Each pop-up desk socket has two of these, 60,000 a year, closing the short sides of its box and carrying it in the desk. Measure from the box's centre, with z 0 at the lid's top: the long walls' inner faces are at y ±53 mm, the floor's top is at z −66 and both stop at x 111; the surround's ledge has its underside at z −10.5 and takes an M3 screw from above at x 102, y 0; the desk's rebate floor is at z −7.5 from x 113 to 129, under a flange at z −2.5, and M4 screws come up through it at x 120, y ±33. A user pulling a plug with 50 N puts up to 39 N on one end. The pull comes in through the M3 screw, which stands nearer the plug and takes up to 42 N; the same screw earths the metal surround.

All the fixing points can come from one blank, so this is a progressive-die pressing in 1 mm mild steel, spot welded to the box and then powder coated.

The sides fold inward as laps 12 mm long and 50.5 mm high, which lie flat on the long walls for the welds. At the top, two ears 40 mm wide fold outward by 16 mm and lie on the rebate floor. Each has a 5.4 mm hole for an M4 clinch nut. With 20 N on each ear at about 10 mm from its root, the stress is 200 / (40 x 1² / 6) = 30 MPa.

Between the ears, the wall is cut down and a 14 mm tab folds inward under the ledge, with a 4.2 mm hole for an M3 clinch nut. The tab is loaded harder than the ears: 42 N at 8.5 mm from the middle of the wall would give 357 / (14 x 1² / 6) = 153 MPa if it bent freely. The screw clamps it flat to the stiff ledge, which halves that to about 77 MPa. Mild steel yields at 140 MPa or more, so 1 mm is enough. The ears' outer corners are cut off.

The nuts are pressed in before the coating, and their threads and the tab's top are masked, because powder there could cut the surround off from earth.

CAD program (FreeCAD, mm):

```python
"""Box end."""

import FreeCAD as App
import Part
from FreeCAD import Vector

CLINCH_D = 4.2
LEDGE_UNDER = -10.5
LEDGE_SCREW_X = 102
BOX_L, BOX_W, BOX_UNDER, BOX_T = 222, 108, -67, 1
END_W, LAP = BOX_W - 2 * BOX_T, 12  # spot-welded laps
EAR_TOP, EAR_OUT, EAR_FROM, EAR_TO, EAR_CORNER = -6.5, 16, 11, 51, (6, 10)
EAR_NUT_X, EAR_NUT_Y, EAR_NUT_D, TAB_W, TAB_END = 120, 33, 5.4, 14, 97.5

t, outer = BOX_T, BOX_L / 2
foot, ear_root, tab_root = BOX_UNDER + t, EAR_TOP - 2 * t, LEDGE_UNDER - 2 * t


def bent_sheet(corners, direction):
    """Extrude a closed profile of (corner, bend radius), the last one sharp."""
    edges = []
    last = corners[-1][0]
    for i, (corner, radius) in enumerate(corners):
        back = (corners[i - 1][0] - corner).normalize()
        ahead = (corners[(i + 1) % len(corners)][0] - corner).normalize()
        start, stop = corner + back * radius, corner + ahead * radius
        edges.append(Part.LineSegment(last, start).toShape())
        if radius:
            inward = back + ahead
            centre = corner + inward * radius
            middle = centre - inward.normalize() * radius
            edges.append(Part.Arc(start, middle, stop).toShape())
        last = stop
    return Part.Face(Part.Wire(edges)).extrude(direction)


end = Part.Face(Part.makePolygon([
    Vector(outer - t, -EAR_TO, foot),
    Vector(outer - t, EAR_TO, foot),
    Vector(outer - t, EAR_TO, ear_root),
    Vector(outer - t, EAR_FROM, ear_root),
    Vector(outer - t, EAR_FROM, tab_root - t),
    Vector(outer - t, -EAR_FROM, tab_root - t),
    Vector(outer - t, -EAR_FROM, ear_root),
    Vector(outer - t, -EAR_TO, ear_root),
    Vector(outer - t, -EAR_TO, foot),
])).extrude(Vector(t, 0, 0))

side = END_W / 2
lap_foot = foot + 2 * t
laps = bent_sheet([
    (Vector(outer - LAP, -side, lap_foot), 0),
    (Vector(outer, -side, lap_foot), 2 * t),
    (Vector(outer, side, lap_foot), 2 * t),
    (Vector(outer - LAP, side, lap_foot), 0),
    (Vector(outer - LAP, side - t, lap_foot), 0),
    (Vector(outer - t, side - t, lap_foot), t),
    (Vector(outer - t, -side + t, lap_foot), t),
    (Vector(outer - LAP, -side + t, lap_foot), 0),
], Vector(0, 0, tab_root - t - lap_foot))

ears = []
for y in (EAR_TO, -EAR_FROM):
    ears.append(bent_sheet([
        (Vector(outer - t, y, ear_root - t), 0),
        (Vector(outer - t, y, EAR_TOP), 2 * t),
        (Vector(outer + EAR_OUT, y, EAR_TOP), 0),
        (Vector(outer + EAR_OUT, y, EAR_TOP - t), 0),
        (Vector(outer, y, EAR_TOP - t), t),
        (Vector(outer, y, ear_root - t), 0),
    ], Vector(0, EAR_FROM - EAR_TO, 0)))

# their outer corners are cut off
out, back = EAR_CORNER
corner = Part.Face(Part.makePolygon([
    Vector(outer + EAR_OUT, EAR_TO, 0),
    Vector(outer + EAR_OUT - out, EAR_TO, 0),
    Vector(outer + EAR_OUT, EAR_TO - back, 0),
    Vector(outer + EAR_OUT, EAR_TO, 0),
])).extrude(Vector(0, 0, ear_root))
cuts = [corner, corner.mirror(Vector(0, 0, 0), Vector(0, 1, 0))]

# the tab under the frame's ledge
tab = bent_sheet([
    (Vector(outer, -TAB_W / 2, tab_root - t), 0),
    (Vector(outer, -TAB_W / 2, LEDGE_UNDER), 2 * t),
    (Vector(TAB_END, -TAB_W / 2, LEDGE_UNDER), 0),
    (Vector(TAB_END, -TAB_W / 2, LEDGE_UNDER - t), 0),
    (Vector(outer - t, -TAB_W / 2, LEDGE_UNDER - t), t),
    (Vector(outer - t, -TAB_W / 2, tab_root - t), 0),
], Vector(0, TAB_W, 0))

for x, y, d in (
    (LEDGE_SCREW_X, 0, CLINCH_D),
    (EAR_NUT_X, -EAR_NUT_Y, EAR_NUT_D),
    (EAR_NUT_X, EAR_NUT_Y, EAR_NUT_D),
):
    cuts.append(Part.makeCylinder(d / 2, -tab_root, Vector(x, y, tab_root)))

end = end.multiFuse([laps, tab] + ears)
for tool in cuts:
    end = end.cut(tool)

result = end.removeSplitter()
Part.show(result)
```
